- Holds a round position box above a valve actuator, in line with the turning shaft.
- Datum: actuator's top face at z = 0, on the shaft's axis.
- Two angled feet are already bolted there, through slots that let each foot slide 3.5 mm inward while its bolts are loose. Their upright faces look outward at x = ±24, are 50 mm wide and 16.5 mm high, and have 4.5 mm holes at y = ±15, z = 10. Their bends reach up to z = 3.
- Box: its underside must sit at z = 23.5, on four M6 threads on a 50 mm circle, at 45° to x. The screws go in from below, with heads 3.3 mm high.
- Actuator shaft: 20 mm across, up to z = 20. The box's own shaft comes down to meet it, with a 16 mm clip just under the box.
- It carries the box's weight and the odd knock, in rooms that are hosed down.
- 3,000 sets a year.

The box needs a flat seat at a fixed height, tied to two upright feet. A strip of steel bent into an upside-down U does this with two bends. It is laser-cut, so the blank needs no tool of its own, and DC01 folds well. Black paint protects it from the hose.

The sheet is 2 mm thick. The legs are 48 mm apart inside, which leaves no play over the feet. So one foot is loosened and slid in a little before the legs go over them; the leg bolts then draw it out against its leg, and it is tightened down last. The other foot stays tight and keeps the box in line with the shaft. The legs end at z = 4.5, 1.5 mm above the feet's bends. The top's underside is at z = 21.5. That leaves 1.5 mm over the actuator's shaft, and the M6 heads clear the tops of the feet by 1.7 mm.

A 24 mm hole in the middle lets the box's shaft and its 16 mm clip through. The 6.6 mm box holes end 2 mm short of the bends. That is one sheet thickness, where about two (4 mm) are needed, so folding would pull them out of round. The laser therefore cuts them only as 2.5 mm pilot holes, which end 4.1 mm short of the bends, and they are drilled to 6.6 mm after folding. The legs' lower corners are rounded to 3 mm.

The part in CadQuery (millimetres):

```python
"""Bridge."""

import math
import cadquery as cq

SIDES = (1, -1)


def polar(r, angle):
    return r * math.cos(math.radians(angle)), r * math.sin(math.radians(angle))


def corners(x, y):
    return [(x, y), (-x, y), (-x, -y), (x, -y)]


F05 = corners(*polar(25, 45))
SHEET_T = 2
BEND_R = 1
BRACKET_W = 50
BRACKET_H = 23.5
LEG_X = 24
LEG_BOTTOM = 4.5
LEG_BOLT_Y = 15
LEG_BOLT_Z = 10
LEG_HOLE = 4.5
BRIDGE_HOLE = 24
BOX_BOLT_HOLE = 6.6
BRACKET_CORNER = 3


def block(x, top, radius):
    """A block from the leg bottoms up to top, with its upper edges along y rounded."""
    return (
        cq.Workplane("XY", origin=(0, 0, LEG_BOTTOM))
        .box(2 * x, BRACKET_W, top - LEG_BOTTOM, centered=(True, True, False))
        .edges("|Y and >Z")
        .fillet(radius)
    )


bridge = (
    block(LEG_X + SHEET_T, BRACKET_H, BEND_R + SHEET_T)
    .cut(block(LEG_X, BRACKET_H - SHEET_T, BEND_R))
    .edges("|X and <Z")
    .fillet(BRACKET_CORNER)
)
bridge = (
    bridge.faces(">X")
    .workplane(origin=(0, 0, 0))
    .pushPoints([(s * LEG_BOLT_Y, LEG_BOLT_Z) for s in SIDES])
    .hole(LEG_HOLE)
)
bridge = (
    bridge.faces(">Z")
    .workplane(origin=(0, 0, 0))
    .pushPoints([(0, 0)])
    .hole(BRIDGE_HOLE)
    .pushPoints(F05)
    .hole(BOX_BOLT_HOLE)
)

result = bridge
```
